- Job: take the drive from a motor's pinion and turn the hypoid pinion shaft of a robot wrist at half its speed.
- Datum: the end face of the shaft's ball bearing, 17 × 40 mm. The gear must also clamp that bearing's inner ring, without touching the outer one.
- Shaft: 12 mm, ending 14.5 mm from the datum, with a 4 mm key and an M5 thread in its end.
- A fixed plate round the shaft reaches 5 mm from the datum and has a 31 mm hole.
- Driving pinion: 24 teeth, module 0.8, 20 degrees, 28.8 mm away; its teeth start 10 mm from the datum.
- A wall stands 24 mm from the datum.
- Peak torque 6.5 N m, both ways, in oil.
- 3,000 a year, two to a robot; no tooth grinding.

Half speed from 24 teeth means 48, and the wheel is 40 mm over its tips. That can't pass the 31 mm hole in the fixed plate, so a 23 mm hub reaches through it to the bearing. At that size the hub presses only on the inner ring. It is 10 mm long, which brings the teeth level with the pinion's.

The toothed part is 12 mm wide. Peak tooth force is 6.5/0.0192 = 340 N, light for hobbed and case-hardened 16MnCr5. The teeth are cut 0.04 mm thin, since they stay unground.

The 12 mm bore with its keyway ends 15 mm from the bearing, half a millimetre past the shaft. A washer in the 19 mm recess beyond it thus bears on the gear, and one M5 screw clamps gear and inner ring together. The recess also keeps the screw's head short of the wall.

CAD program (CadQuery, mm):

```python
"""Wrist spur gear."""

import math
import cadquery as cq


def polar(radius, angle):
    return (radius * math.cos(math.radians(angle)), radius * math.sin(math.radians(angle)))


LEAD_IN = 0.5
SPUR_BACKLASH = 0.04
PINION_KEY_WIDTH = 4  # DIN 6885 A
KEYWAY_DEPTH = 1.8  # DIN 6885
SPUR_MODULE = 0.8
SPUR_WHEEL = 48
SPUR_SEAT = 15

HUB_RADIUS = 23 / 2
BORE_RADIUS = 12 / 2
SEAT_RADIUS = 19 / 2
TIP_RADIUS = SPUR_MODULE * (SPUR_WHEEL + 2) / 2
TEETH_START = 10
HEIGHT = 22


def flank(module, teeth, radius, backlash):
    """Half the angle of a 20 degree involute tooth at a radius."""
    def involute(angle):
        return math.tan(angle) - angle
    base = module * teeth / 2 * math.cos(math.radians(20))
    return math.degrees((math.pi / 2 - backlash / module) / teeth + involute(math.radians(20)) - involute(math.acos(min(base / radius, 1))))


def tooth_gaps(module, teeth, start, end, backlash):
    """The gaps between spur teeth; one tooth points along x."""
    root, past = module * (teeth / 2 - 1.25), module * (teeth / 2 + 1.1)
    upper, lower = [
        [polar(r, way * (180 / teeth - flank(module, teeth, r, backlash))) for r in (root, (root + past) / 2, past)]
        for way in (1, -1)
    ]
    gap = (
        cq.Workplane("XY", origin=(0, 0, start))
        .moveTo(*upper[0])
        .threePointArc(upper[1], upper[2])
        .threePointArc((past + module / 4, 0), lower[2])
        .threePointArc(lower[1], lower[0])
        .close()
        .extrude(end - start)
        .val()
    )
    return cq.Workplane("XY").polarArray(0, 180 / teeth, 360, teeth).eachpoint(lambda place: gap.moved(place))


# The blank, stepped outside and in, with its edges chamfered
blank = (
    cq.Workplane("XZ")
    .polyline([
        (HUB_RADIUS - LEAD_IN, 0),
        (HUB_RADIUS, LEAD_IN),
        (HUB_RADIUS, TEETH_START),
        (TIP_RADIUS - LEAD_IN, TEETH_START),
        (TIP_RADIUS, TEETH_START + LEAD_IN),
        (TIP_RADIUS, HEIGHT - LEAD_IN),
        (TIP_RADIUS - LEAD_IN, HEIGHT),
        (SEAT_RADIUS + LEAD_IN, HEIGHT),
        (SEAT_RADIUS, HEIGHT - LEAD_IN),
        (SEAT_RADIUS, SPUR_SEAT),
        (BORE_RADIUS + LEAD_IN, SPUR_SEAT),
        (BORE_RADIUS, SPUR_SEAT - LEAD_IN),
        (BORE_RADIUS, LEAD_IN),
        (BORE_RADIUS + LEAD_IN, 0),
    ])
    .close()
    .revolve(360, (0, 0), (0, 1))
)

keyway = cq.Workplane("XY").box(
    BORE_RADIUS + KEYWAY_DEPTH, PINION_KEY_WIDTH, HEIGHT, centered=(False, True, False)
)

result = blank.cut(tooth_gaps(SPUR_MODULE, SPUR_WHEEL, TEETH_START, HEIGHT, SPUR_BACKLASH)).cut(keyway)
```
